Two rollers on a robot's traverse carriage each turn the drive belt through 90°, and each needs a fixed axle that carries it from one side of a 12 mm plate with a 15 mm reamed hole. The roller's two bearings have a 15 mm bore and inner rings 19.2 mm across; with the sleeve between them they form a stack 34 mm long, parted from the plate by a 1.5 mm shim, with 6 mm of free room beyond the far end. The drive pulls on the belt with up to 1,330 N, centred on the stack; the belt's two runs together may load the drive's gearbox with 3,250 N. 600 axles are needed a year.

The belt's two runs differ by 1,330 N and add up to 3,250 N at most, so the taut one reaches (3,250 + 1,330) / 2 = 2,290 N. At a 90° turn it loads the axle with 1.41 x 2,290 = 3,230 N, 18.5 mm from the plate. That makes 60 N m at the plate's face, where the section is a 15 mm shaft with an M8 thread inside: about 196 MPa. Normalised C45 bar yields at 305 MPa or more, so it carries that with a margin of about 1.5.

A 3 mm head, 19 mm across, bears on the inner ring only and fits the free room. The shank is 14.99 mm, so it slides through bearings and plate.

Stack, shim and plate add up to 47.5 mm. The shank is 47 mm long, so a washer and screw at its end clamp the stack against the plate and never bottom on the axle. The M8 thread is 16 mm deep.

Head, shank and thread share one axis, so the piece is turned, tapped and parted off in one set-up, then blackened.

CAD program (FreeCAD, mm):

```python
"""Idler axle."""

import FreeCAD as App
import Part
from FreeCAD import Vector

Z = Vector(0, 0, 1)
PITCH = {3: 0.5, 4: 0.7, 5: 0.8, 6: 1, 8: 1.25, 10: 1.5, 12: 1.75, 20: 1.5}
PULLEY_MID = 30.5
IDLER_W = 34
AXLE_L, AXLE_D, AXLE_HEAD, AXLE_THREAD = PULLEY_MID + IDLER_W / 2 - 0.5, 14.99, (19, 3), (8, 16)


def drill(shape, point, along, d, depth):
    return shape.cut(Part.makeCylinder(d / 2, depth, point, along))


def tap(shape, point, along, d, depth):
    """Blind threads; the tap drill goes three pitches deeper."""
    shape = drill(shape, point, along, d, depth)
    return drill(shape, point, along, round(d - PITCH[d], 1), depth + 3 * PITCH[d])


r, head, high = AXLE_D / 2, AXLE_HEAD[0] / 2, AXLE_HEAD[1]
axle = Part.makeCylinder(head, high, Vector(0, 0, -high))
axle = axle.multiFuse([
    Part.makeCylinder(r, AXLE_L - 1),
    Part.makeCone(r, r - 1, 1, Vector(0, 0, AXLE_L - 1)),
]).removeSplitter()
axle = tap(axle, Vector(0, 0, AXLE_L), -Z, *AXLE_THREAD)

result = axle.removeSplitter()
Part.show(result)
```
